This cover closes the top of a climbing drive box, 850 mm wide and 430 mm deep, against falling mortar, and comes off for service; 300 a year. From the middle of the front edge, posts of 40 x 80 mm pass through it 355 mm to either side and 200 mm back, each with a 12 x 20 mm rack on its inner side, 155 to 175 mm back, and a bearing ear beside it, 381 to 390 mm out and 149 to 254 mm back. Also on both sides, a gas spring's 6 mm rod sweeps from 205 to 240 mm back at 403 mm out, and a 3 mm plate rises at 303 mm, from 340 to 392 mm back; single items are a 6 mm feeler rod (285 left, 222 back), an M12 sensor (408 right, 140 back), an M12 antenna (130 left, 220 back) and an M5 stud for the earth wires (190 left, 250 back). The box's top flanges hold eight M5 nuts, 140 and 405 mm to either side and 14 mm in from its front and rear faces. A scraper collar round each post is screwed down at two places: 355 mm out and 148 mm back, and 326 mm out and 250 mm back. On the rear wall, 325 and 362 mm to either side, four 30 mm rubber mounts reach up to 12 mm below the top. A control panel, screwed on over a 2.5 mm foam seal, stands 1.7 mm before the front wall, from 285 mm left to 110 mm right.

Mortar lands here all day, so the top is one sheet with lips that hang over the box: 1.5 mm aluminium, with lips of 12 mm at the front and sides and 10 mm at the rear. At the sides and rear there is a gap of 1 mm inside the lips. One of 0.2 mm would be too small for the lid to drop on: the powder on lip and box, 0.06 to 0.1 mm each, takes 0.12 to 0.2 mm, and folds 850 mm apart can be 0.5 mm out. Of 1 mm, at least 0.3 mm is left. At the front the gap is only 0.2 mm, since the control panel lies against the lip. There the lip and four coats of powder take 1.74 to 1.9 mm, and wall and panel are only 1.7 mm apart, so the panel's screws must be eased before the lid goes on, and tightened after it. The slack of the lid's screw holes then lets it shift there; the panel stands up to 0.2 mm further out, and its seal is still squeezed by 0.6 mm, a quarter. The rear lip is shorter because one of 12 mm would have no clearance above the rubber mounts; at 10 mm it has 2 mm.

Each post, its rack and the ear share one stepped opening, with at least 2 mm round the post and rack so that the moving tube never touches the sheet. Four 6.4 mm holes take clinch nuts for scraper collars, which close that gap to 0.8 mm on three sides. On the outer side 6 mm stays open between post and ear, and lets mortar into the box until each collar has a fourth side there, 4.5 mm thick; this is asked of the collars' designer.

The gas spring's slot is 11 x 62 mm, longer than the rod's sweep. Left open, it would let mortar fall onto the spring's seal, so a slit strip of 1 mm rubber, 20 x 76 mm, is glued under each slot after coating. When the lid goes on, the spring's eye, 8 mm thick, passes the slot and turns up both edges of the slit: with 1 mm rubber they take 10 mm together, but with 2 mm rubber 12 mm, which would jam. Close to the rod the slit gapes a little, and a splash can still get through. The rising plates get slots of 5 x 56 mm. Sensor and antenna have 12.2 mm holes, and the feeler rod 7 mm. A 5 mm hole takes the pressed-in earth stud, which the lid needs because mains wiring runs below it.

Eight screws hold the lid, four along the front and four along the rear. It is cut by laser, brushed, folded and powder-coated.

The model, in CadQuery:

```python
"""Lid. x and y count from the middle of the box's front edge, and z from the bottom of the box, so that the lid's top face is at 190."""

import cadquery as cq

BOX_HALF, BOX_D, BOX_H = 425, 430, 190
COVER = 1.5
LIP, REAR_LIP = 12, 10  # the rear one ends 2 above the rubber mounts
FRONT_GAP, LIP_GAP = 0.2, 1  # between box and lips; the control panel lies against the front lip
WALL_TOP = BOX_H - COVER
LID_SCREWS = [(x, y) for y in (14, BOX_D - 14) for x in (-405, -140, 140, 405)]
WIPER_SCREWS = [(355, 148), (326, 250)]
ANTENNA_AT = (-130, 220)
LID_EARTH = (-190, 250)
PLATE_T = 3
INNER_X = 303
OUTER_X = 381
OUTER_FACE = OUTER_X + PLATE_T
PROBE_Y = 222
SWITCH_W = 36
EAR_T = 6
KNUCKLE_T = 6
PIVOT_FLANGE = 2
EAR_FACE = OUTER_FACE + EAR_T
KNUCKLE_X = EAR_FACE + PIVOT_FLANGE
SLEEVE_D = 20
ARM_X = KNUCKLE_X + KNUCKLE_T + SLEEVE_D / 2
STRUT_X = KNUCKLE_X + KNUCKLE_T + 5
SENSOR_Y = 140
EDGE_BREAK = 0.3
SIDES = (1, -1)


def both(spots):
    return [(s * x, v) for s in SIDES for x, v in spots]


def folded(workplane, u0, low0, u1, low1):
    """The section of the folded sheet, with a lip down to low0 at u0 and to low1 at u1; the inside radius is one thickness."""
    t, r = COVER, 2 * COVER
    return (
        workplane.moveTo(u0, low0)
        .lineTo(u0, BOX_H - r)
        .tangentArcPoint((u0 + r, BOX_H), relative=False)
        .lineTo(u1 - r, BOX_H)
        .tangentArcPoint((u1, BOX_H - r), relative=False)
        .lineTo(u1, low1)
        .lineTo(u1 - t, low1)
        .lineTo(u1 - t, BOX_H - r)
        .tangentArcPoint((u1 - r, WALL_TOP), relative=False)
        .lineTo(u0 + r, WALL_TOP)
        .tangentArcPoint((u0 + t, BOX_H - r), relative=False)
        .lineTo(u0 + t, low0)
        .close()
    )


def break_edges(lid, size, longer_than=20):
    """Chamfers the lower edges of the lips and the edges of the openings, and follows them round corners. Size 0 leaves the piece as the laser cuts it."""
    if not size:
        return lid

    def is_square(edge):
        c = edge.Center()
        on_lip = c.z < BOX_H - REAR_LIP + 1
        in_top = c.z > WALL_TOP - 0.1 and abs(c.x) < BOX_HALF - 5 and 5 < c.y < BOX_D - 5
        return edge.Length() > longer_than and (on_lip or in_top)

    return lid.edges("%LINE").filter(is_square).chamfer(size)


CLINCH_HOLE = {4: 5.4, 5: 6.4}


def make_lid(edge=EDGE_BREAK):
    out, low, gap = COVER + LIP_GAP, BOX_H - LIP, 2 * COVER + 0.5
    half, front, rear = BOX_HALF + out, -COVER - FRONT_GAP, BOX_D + out
    post_hole = [(321, 153), (337, 153), (337, 158), (379, 158), (379, 146), (EAR_FACE + 1, 146), (EAR_FACE + 1, 256), (379, 256), (379, 242), (333, 242), (333, 177), (321, 177)]

    lid = folded(cq.Workplane("YZ"), front, low, rear, BOX_H - REAR_LIP).extrude(half - gap, both=True)
    side_lips = folded(cq.Workplane("XZ", origin=(0, front + gap, 0)), -half, low, half, low).extrude(-(rear - front - 2 * gap))

    lid = (
        lid.union(side_lips)
        .copyWorkplane(cq.Workplane("XY", origin=(0, 0, BOX_H)))
        .pushPoints(LID_SCREWS)
        .hole(5.5)
        .pushPoints(both(WIPER_SCREWS))
        .hole(CLINCH_HOLE[5])
        .pushPoints([(SWITCH_W / 2 - INNER_X, PROBE_Y)])
        .hole(7)
        .pushPoints([(ARM_X, SENSOR_Y), ANTENNA_AT])
        .hole(12.2)
        .pushPoints([LID_EARTH])
        .hole(5)
        .pushPoints(both([(INNER_X + PLATE_T / 2, 366)]))
        .rect(5, 56)
        .cutBlind(-COVER)
    )
    for s in SIDES:
        lid = lid.polyline([(s * x, y) for x, y in post_hole]).close().cutBlind(-COVER)

    # a slit rubber strip is glued under the gas spring's slot
    strut_slots = (
        cq.Workplane("XY", origin=(0, 0, WALL_TOP))
        .pushPoints(both([(STRUT_X, 219)]))
        .rect(11, 62)
        .extrude(COVER)
        .edges("|Z")
        .fillet(3)
    )
    return break_edges(lid.cut(strut_slots), edge)


result = make_lid()
```
